Two rails under a roller bed close on a pallet to centre it. A tie rod makes each rail move with the other, but runs below the rail's level. This part connects rod and rail.

- Rail: 40 mm square steel tube, 3 mm wall, corners rounded to 5 mm. Datum: its lower edge, z = 0, on the side face that looks toward the bed's middle, x = 0.
- Tie rod: ball end centred at x = −12.5, z = −61. Ball and spacers are 18 mm high and bored for M10; an M10 × 30 bolt comes up through them from below.
- Force: up to 750 N along the rod, nearly square to the rail's side, in both directions and at every pallet.
- The ball end must stay free to swivel and tilt as the rail rises.
- Dry hall with paper dust.
- 60 a year.

The rod end needs a flat seat at z = −52 and a thread above it, and the rail offers a side face to weld to. A length of 25 mm square bar joins the two. Lying against the rail, its axis falls on the ball's at x = −12.5, so the part needs no offset.

It is S235, sawn 84 mm long, from the seat up to z = 32. The rail's rounded corner takes the first 5 mm above its lower edge, which leaves 27 mm of the lug's length on the flat for the welds. Where the flat begins, at z = 5, the bending is 750 N × 66 mm = 50 N m on 2,604 mm³, or 19 MPa.

The bolt has 12 mm left after the ball and spacers. I tap M10 for 18 mm in a hole 21 mm deep, so it never bottoms. The lug is zinc-plated with the welded rail, its thread masked.

CAD program (build123d, mm):

```python
"""Link lug.

The origin is the middle of the rod end's seat: x = -12.5, z = -52 from the brief's datum. z runs up, as there.
"""

from build123d import *

Z = Vector(0, 0, 1)
CUT = Mode.SUBTRACT


def flat_section(w, h):
    return {"type": "rect", "w": w, "h": h}


SCREW_BLOCK = flat_section(25, 25)
CENTRING_RAIL_Z = 190
ROCKER_Z = 80
ROCKER_T = 20
BALL_W = 18
LINK_Z = ROCKER_Z + ROCKER_T + BALL_W / 2
LINK_LUG_Z = LINK_Z + BALL_W / 2


def rectangle(u, v, radius=0, mode=Mode.ADD):
    with Locations((sum(u) / 2, sum(v) / 2)):
        size = abs(u[1] - u[0]), abs(v[1] - v[0])
        RectangleRounded(*size, radius, mode=mode) if radius else Rectangle(*size, mode=mode)


def bosses(d, points, along, length, mode=Mode.ADD):
    with Locations(*[Plane(origin=p, z_dir=along) for p in points]):
        Cylinder(d / 2, length, align=(Align.CENTER, Align.CENTER, Align.MIN), mode=mode)


def holes(d, points, along, depth):
    bosses(d, points, along, depth, CUT)


def stock(section, axis, start, end):
    """A length of bar, tube, angle or channel along X, Y or Z."""
    kind, w, h, wall = (section.get(k) for k in ("type", "w", "h", "wall"))
    with BuildSketch({"X": Plane.YZ, "Y": Plane.ZX, "Z": Plane.XY}[axis].offset(start)) as outline:
        if kind == "box":
            RectangleRounded(w, h, section["r"])
            RectangleRounded(w - 2 * wall, h - 2 * wall, section["r"] - wall, mode=CUT)
        elif kind == "rect":
            Rectangle(w, h)
        elif kind == "angle":
            rectangle((0, w), (0, h))
            rectangle((wall, w), (wall, h), mode=CUT)
        elif kind == "channel":
            rectangle((-w / 2, w / 2), (0, h))
            rectangle((wall - w / 2, w / 2 - wall), (wall, h), mode=CUT)
        else:
            Circle(section["d"] / 2)
            if wall:
                Circle(section["d"] / 2 - wall, mode=CUT)
    extrude(outline.sketch, end - start)


with BuildPart() as p:
    stock(SCREW_BLOCK, "Z", 0, CENTRING_RAIL_Z + 12 - LINK_LUG_Z)
    holes(10, [(0, 0, 0)], Z, 18)
    holes(8.5, [(0, 0, 0)], Z, 21)

result = p.part
```
